Design the base of the left wing for a 25 mm mechanical bird. Real feathers are glued on it, and it beats with the song.

- It is carried by a stud with a shoulder 1.5 mm across and a spigot 0.77 mm in diameter and 0.2 mm long. The stud is soldered in.
- The stud's centre is 0.55 mm ahead of the wing's middle line on the body. The side of the body reaches about 8 mm behind that line and 5 mm ahead of it, and is some 7 mm high.
- Its feathers are trimmed to its outline, and must taper toward the tail.
- It swings through 21°, up to seven times a second, driven by a very light mechanism.
- Gaps between the feathers must not glint.
- One per bird, 150 a year; the right wing is a separate piece.

A light drive and quick trills call for as little mass as will still hold feathers. Brass foil of 0.2 mm does: the wing has about 28 mm² and weighs some 0.05 g. Brass also takes the solder of the stud, and at this thickness the foil ends flush with the 0.2 spigot, so nothing stands up under the feathers.

The outline is a drop, 10.2 long. Its front is round, with a radius of 2.2, and it tapers to a tip of 0.5 radius. That stays within the side of the body and gives the feathers their line toward the tail.

The 0.8 hole lies 0.55 ahead of the middle line, where the stud is. The piece is cut flat by laser, with the hole finished by drilling.

It is painted dark after the stud has been soldered in, so that the heat can't burn the paint and no bright metal shows between the feathers.

The part in FreeCAD (millimetres):

```python
"""Left wing. Foil, with a hole for the spigot of its stud. x runs forward from the wing's middle line."""

import math
import FreeCAD as App
import Part
from FreeCAD import Vector

PLAY = 0.05
THIN = 0.5
WING_U = -0.25
WING_FRONT = 3.4
WING_TIP = -6.8
WING_H = 2.2
FOIL = 0.2
WING_SPIGOT = 0.8


def polar(r, angle, about=(0, 0)):
    return Vector(about[0] + r * math.cos(math.radians(angle)), about[1] + r * math.sin(math.radians(angle)), 0)


def bearing(a, b):
    return math.degrees(math.atan2(b[1] - a[1], b[0] - a[0]))


def bar(*nodes):
    """A flat arm through round nodes (x, y, radius)."""
    links = []
    for (*a, r), (*b, s) in zip(nodes, nodes[1:]):
        way, turn = bearing(a, b), math.degrees(math.acos((r - s) / math.dist(a, b)))
        p, q, u, v = polar(r, way + turn, a), polar(r, way - turn, a), polar(s, way - turn, b), polar(s, way + turn, b)
        links.append(Part.Face(Part.Wire([Part.Arc(p, polar(r, way + 180, a), q).toShape(),
                                          Part.LineSegment(q, u).toShape(),
                                          Part.Arc(u, polar(s, way, b), v).toShape(),
                                          Part.LineSegment(v, p).toShape()])))
    return links


def wing_arm_u(side):
    return WING_U + side * (THIN + PLAY)


def wing_outline(front, tip, high):
    return bar((front - high, 0, high), (tip + 0.5, 0, 0.5))[0]


side = 1
thickness = FOIL

piece = wing_outline(WING_FRONT, WING_TIP, WING_H).extrude(Vector(0, 0, thickness))
hole = Part.makeCylinder(WING_SPIGOT / 2, thickness + 2, Vector(wing_arm_u(side) - WING_U, 0, -1))

result = piece.cut(hole)
Part.show(result)
```
